Needed: the hub that joins a stove door's handle to its locking arm, 2,000 a year.

Datum: the handle's axis, with y = 0 at the front wall's outer face and positive toward the fire.
- The handle is a 12 mm threaded rod that ends at y = 10. It has a 4 mm cross hole at y = 3 for a 4 x 18 mm spring pin, which lies level when the door is locked.
- The front wall is 5 mm thick. The hub passes it in a slot 26 mm high.
- The arm is an 8 x 45 mm grooved pin, which stands upright when the door is locked. It bears on the fire side of a catch whose land lies at y = 16.
- The door's back is at y = -9, and an air duct stands 18 mm from the axis.

A hard push on the grip gives 15 N m. To adjust the seal, the owner opens the door and turns the handle right round. It runs hot and dry.

The arm must touch the land at y = 16. With an 8 mm arm, its hole is therefore at y = 20.

The hub is 18 mm in diameter, which leaves 4 mm above and below in the slot and 9 mm to the duct. It runs from y = -3 to 28. A 12.1 mm bore, 14 mm deep, slips over the handle's thread and ends 1 mm beyond the rod. Another 5 mm of solid steel separates the bore from the arm's hole.

The 4 mm cross hole sits at y = 3, at right angles to the arm's hole. At 15 N m the spring pin bears on each side of the hub with about 15,000 / 15 = 1,000 N. Over a 4 mm pin and a wall of 2.95 mm that is 85 MPa, easy for C45.

It is turned from bar and cross drilled for both pins, with 0.5 mm chamfers at the ends, then blackened.

The model, in OpenSCAD:

```openscad
// Latch.

$fn = 96;

LATCH_D = 18;
LATCH_FROM = -3;
LATCH_L = 31;
LATCH_PIN_Y = 3;
LATCH_ARM_Y = 20;
LATCH_ARM = 8;
SPRING_PIN = 4;
LATCH_BORE = 12.1;
LATCH_DEPTH = 14;
CHAMFER = 0.5;
eps = 0.01;

// Along z, which points into the firebox
module latch() {
    r = LATCH_D / 2;

    translate([0, 0, LATCH_FROM])
        difference() {
            rotate_extrude()
                polygon([
                    [0, 0],
                    [r - CHAMFER, 0],
                    [r, CHAMFER],
                    [r, LATCH_L - CHAMFER],
                    [r - CHAMFER, LATCH_L],
                    [0, LATCH_L]
                ]);
            translate([0, 0, -eps])
                cylinder(d = LATCH_BORE, h = LATCH_DEPTH + eps);
        }
}

module spring_pin() {
    translate([0, 0, LATCH_PIN_Y])
        rotate([0, 90, 0])
            cylinder(d = SPRING_PIN, h = 2 * LATCH_D, center = true);
}

module arm() {
    translate([0, 0, LATCH_ARM_Y])
        rotate([90, 0, 0])
            cylinder(d = LATCH_ARM, h = 2 * LATCH_D, center = true);
}

difference() {
    latch();
    spring_pin();
    arm();
}
```
